- Joins a swivel castor to a suspension arm on a floor vehicle. Four per vehicle, 800 a year.
- Datum: the castor's swivel axis, on top of its plate.
- Below: castor plate 100 mm along x and 85 mm along y, with holes for M8 screws at x = ±40, y = ±30. The screws come from below.
- Above: a 12 mm steel plate standing on edge. On two of the four places it runs along y, between x = 53 and 65, from 6 mm on one side of the axis to 46 mm on the other. On the other two it runs along x, centred on y = 0. One piece should suit both.
- Load: 1,080 N upward, as far as 20 mm from the swivel axis in any direction.
- Wet dust thrown up by the wheels.

One shape has to serve two arm positions, so the pad is longer on one side. It reaches 72 mm from the swivel axis, 7 mm past the far face of an arm that crosses its end, and 52 mm the other way, just past the castor's plate. It is 86 mm wide.

S235 welds to the arm without trouble, and a flat outline needs only the laser. At 10 mm the plate holds more than one diameter of M8 thread, so no nuts are needed above.

The arm at the end is the worse case. With the load 20 mm off the axis the lever is 73 mm: 1,080 × 73 = 79 N m. The arm stands on only 49 mm of the pad's width, so I count 49 × 10²/6 = 817 mm³, which gives 97 MPa.

The weld there sets the pad's reach: the load pulls the joint open at the arm's far face. A pad that ended flush with that face, at 65 mm, would leave no ledge for a fillet, and a near-side fillet alone, even with a 5 mm throat, would see 78,840 / (49 × 5²/6) = 386 MPa, well past the 235 MPa at which S235 yields. On the 7 mm ledge a fillet with 5 mm legs fits on the far side too; that one carries 78,840 / 12 = 6,570 N, or 38 MPa on its 3.5 mm throat.

The holes are drilled and tapped after welding, so that weld distortion can't shift the pattern. Coating follows.

The model, in CadQuery:

```python
"""Castor pad."""

import cadquery as cq

CASTOR_HOLES = (80, 60)
PAD_SIZE, CASTOR_PAD_T = (52, 72, 43), 10  # the long side leaves a ledge for a fillet beyond the arm


def make_castor_pad():
    short, long, half = PAD_SIZE
    return (
        cq.Workplane("XY")
        .center((long - short) / 2, 0)
        .rect(long + short, 2 * half)
        .extrude(CASTOR_PAD_T)
        .edges("|Z")
        .fillet(6)
        .cut(
            cq.Workplane("XY")
            .rarray(*CASTOR_HOLES, 2, 2)
            .circle(8 / 2)
            .extrude(CASTOR_PAD_T)
        )
    )


result = make_castor_pad()
```
